Four hundred a year are needed of the fixed end piece for a metal bellows that separates a pump's vacuum, outside the bellows, from the air and bearings inside it. Take the bulkhead's front face as datum: it holds an O-ring of 80 x 2 mm in a groove. The bellows, 114 mm inside and 140 mm outside with two plies of 0.2 mm, ends 6.5 mm in front and is welded on. A bearing carrier, 78 mm across, seats 4 mm in front; its 50 mm pilot passes back into the bulkhead. It has six M5 threads on a 61 mm circle, whose screws come through the bulkhead, and two M3 threads on a 68 mm circle, opposite each other and each midway between two of the M5 threads, for holding the unit together on the bench. The bellows' other end orbits at 6.5 mm radius, 1,800 times a minute.

This is a leak-tight joint that is welded on one side and clamped on the other. I turn it from 304L bar, whose low carbon suits welding.

The disc is 140 mm across and 4 mm thick, clamped between carrier and bulkhead by the six M5 screws. Their holes lie inside the O-ring, so no screw pierces the vacuum. The two M3 screws are countersunk flush in the rear face, because that face must lie flat on the bulkhead.

The bellows' end is only 0.4 mm thick and would burn before a solid disc melted. The flange therefore ends in a lip 0.5 mm thick, with a groove 2 mm wide and 2 mm deep behind it that holds the heat in the lip. The centre hole of 50.1 mm lets the carrier's pilot through.

The model, in OpenSCAD:

```openscad
// Rear bellows flange.

$fn = 192;
eps = 0.01;

function polar(radius, degrees) = [radius * cos(degrees), radius * sin(degrees)];
function circle_of(radius, count, start = 0) =
    [for (k = [0 : count - 1]) polar(radius, start + 360 * k / count)];

CLEAR_M3 = 3.4;
CLEAR_M5 = 5.5;
LIP_T = 0.5;  // weld lips for the bellows
LIP_GROOVE = 2;
LIP_H = LIP_T + LIP_GROOVE;
BULKHEAD_Z = -153;
BELLOWS_Z = -146.5;
BELLOWS_D = 140;
REAR_BELLOWS_SCREWS = circle_of(30.5, 6);
CARRIER_SCREWS = circle_of(34, 2, 30);
CARRIER_Z = -149;
CARRIER_PILOT = 50;
BELLOWS_SPIGOT = 112;

t = CARRIER_Z - BULKHEAD_Z;
lip = BELLOWS_Z - BULKHEAD_Z;

module rod(d, z0, z1) {
    translate([0, 0, z0])
        cylinder(d = d, h = z1 - z0);
}

// Clearance hole for an ISO 10642 head, with its mouth at z = 0.
module countersunk(m, clear, end) {
    head = 1.12 * m;
    hole = clear / 2;
    rotate_extrude()
        polygon([
            [0, -eps], [head, -eps], [head, 0],
            [hole, head - hole], [hole, end + eps], [0, end + eps]
        ]);
}

// A thin lip on a neck, which melts with the end of a bellows.
module weld_lip(d, face) {
    rod(d - 2 * LIP_GROOVE, face - LIP_H, face);
    rod(d, face - LIP_T, face);
}

difference() {
    union() {
        rod(BELLOWS_D, 0, t);
        weld_lip(BELLOWS_D, lip);
    }
    rod(BELLOWS_SPIGOT, t, lip + eps);
    rod(CARRIER_PILOT + 0.1, -eps, t + eps);
    for (spot = REAR_BELLOWS_SCREWS)
        translate(spot)
            rod(CLEAR_M5, -eps, t + eps);
    for (spot = CARRIER_SCREWS)
        translate(spot)
            countersunk(3, CLEAR_M3, t);
}
```
